Design the first driver of a servo's gear train, 50,000 a year. It sits on a 1 mm motor shaft whose end carries six knurl crests at 1.03 mm, and turns at up to 10,500 rpm, with 3.8 mN m at stall and frequent reversals. It drives a moulded 52-tooth wheel of module 0.3 and 20° pressure angle, 9 mm away, whose profile is shifted inwards by half a module. That wheel's face runs from 0.2 to 1.2 mm above the pinion's lower end. Everything must pass through a 4 mm hole with the motor, and end within 2 mm of that lower end. Moulded centres scatter, so the mesh needs 0.06 mm of backlash, half of it taken from the wheel's teeth.

The 52-tooth wheel and the 9 mm centres lead to eight teeth, for 6.5:1. Shifting the profile outwards by half a module matches the wheel at these centres, thickens the teeth at the root and gives a tip diameter of 3.2 mm, which passes the hole.

Only 0.43 mm of metal remains between the tooth roots and the bore, and it has to hold the knurl's bite. I estimate 195 MPa round the bore, too much for a moulded pinion, so it is brass C360. The blank is turned and drilled from rod and the bore reamed. The teeth are then hobbed with the part located on that bore, so they run true to the shaft.

At stall the teeth carry only 3.8 mN m / 1.2 mm = 3.2 N. The 1.7 mm length is there for grip on the shaft and to overlap the 1 mm wheel at both sides. The roots are cut 1.4 modules deep, so the mesh can close a little without binding. A 0.1 mm chamfer starts the bore on the shaft.

The part in OpenSCAD (millimetres):

```openscad
// Motor pinion.

$fn = 96;
eps = 0.01;

// motor to first gear; the fine teeth are deep, for the scatter of their centres
MODULE = 0.3;
TEETH = 8;
PRESSURE_ANGLE = 20;
SHIFT = 0.5;
ADDENDUM = 0.85;
DEDENDUM = 1.4;
BACKLASH = 0.06;  // in each mesh, half from either gear: room for the moulded centres and the run-out
TOOTH_ROOT_R = 0.38;
PINION_FACE = 1.7;
PINION_LEAD_IN = 0.1;
MOTOR_SHAFT_D = 1;

pitch_r = MODULE * TEETH / 2;
fillet_r = MODULE * TOOTH_ROOT_R;
base_r = pitch_r * cos(PRESSURE_ANGLE);
tip_r = pitch_r + MODULE * (ADDENDUM + SHIFT);
root_r = pitch_r - MODULE * (DEDENDUM - SHIFT);
centre_r = root_r + fillet_r;

flank_steps = 16;
fillet_steps = 12;

function degrees(radians) = radians * 180 / PI;
function involute(angle) = degrees(tan(angle)) - angle;
function polar(radius, angle) = radius * [cos(angle), sin(angle)];

// Half the angle that a tooth spans at radius r.
function half(r) =
    (90 + degrees(2 * SHIFT * tan(PRESSURE_ANGLE) - BACKLASH / 2 / MODULE)) / TEETH
    + involute(PRESSURE_ANGLE) - involute(acos(min(1, base_r / r)));

// The fillet ends under the base circle, where the flank is radial.
foot_angle = half(base_r);
root_angle = foot_angle + asin(fillet_r / centre_r);

// One side of a tooth on the x axis, from the middle of its tip to the middle of the gap.
side = [
    [tip_r, 0],
    for (i = [flank_steps:-1:0])
        let (r = base_r + (tip_r - base_r) * i / flank_steps)
        polar(r, half(r)),
    for (i = [0:fillet_steps])
        let (a = foot_angle + 270 + (root_angle - foot_angle - 90) * i / fillet_steps)
        polar(centre_r, root_angle) + polar(fillet_r, a),
    polar(root_r, 180 / TEETH)
];

tooth = [
    for (i = [len(side) - 2:-1:1]) [side[i].x, -side[i].y],
    each side
];

// Involute spur teeth with full root fillets, with one tooth centred on the angle first.
module gear_sketch(first) {
    polygon([
        for (k = [0:TEETH - 1])
            let (a = first + k * 360 / TEETH)
            for (p = tooth)
                [p.x * cos(a) - p.y * sin(a), p.x * sin(a) + p.y * cos(a)]
    ]);
}

module pinion() {
    difference() {
        // A tooth points toward the wheel that it drives.
        linear_extrude(PINION_FACE)
            gear_sketch(90);

        translate([0, 0, -eps])
            cylinder(d = MOTOR_SHAFT_D, h = PINION_FACE + 2 * eps);

        // lead-in for the shaft
        translate([0, 0, -eps])
            cylinder(
                r1 = MOTOR_SHAFT_D / 2 + PINION_LEAD_IN + eps,
                r2 = MOTOR_SHAFT_D / 2 - eps,
                h = PINION_LEAD_IN + 2 * eps
            );
    }
}

pinion();
```
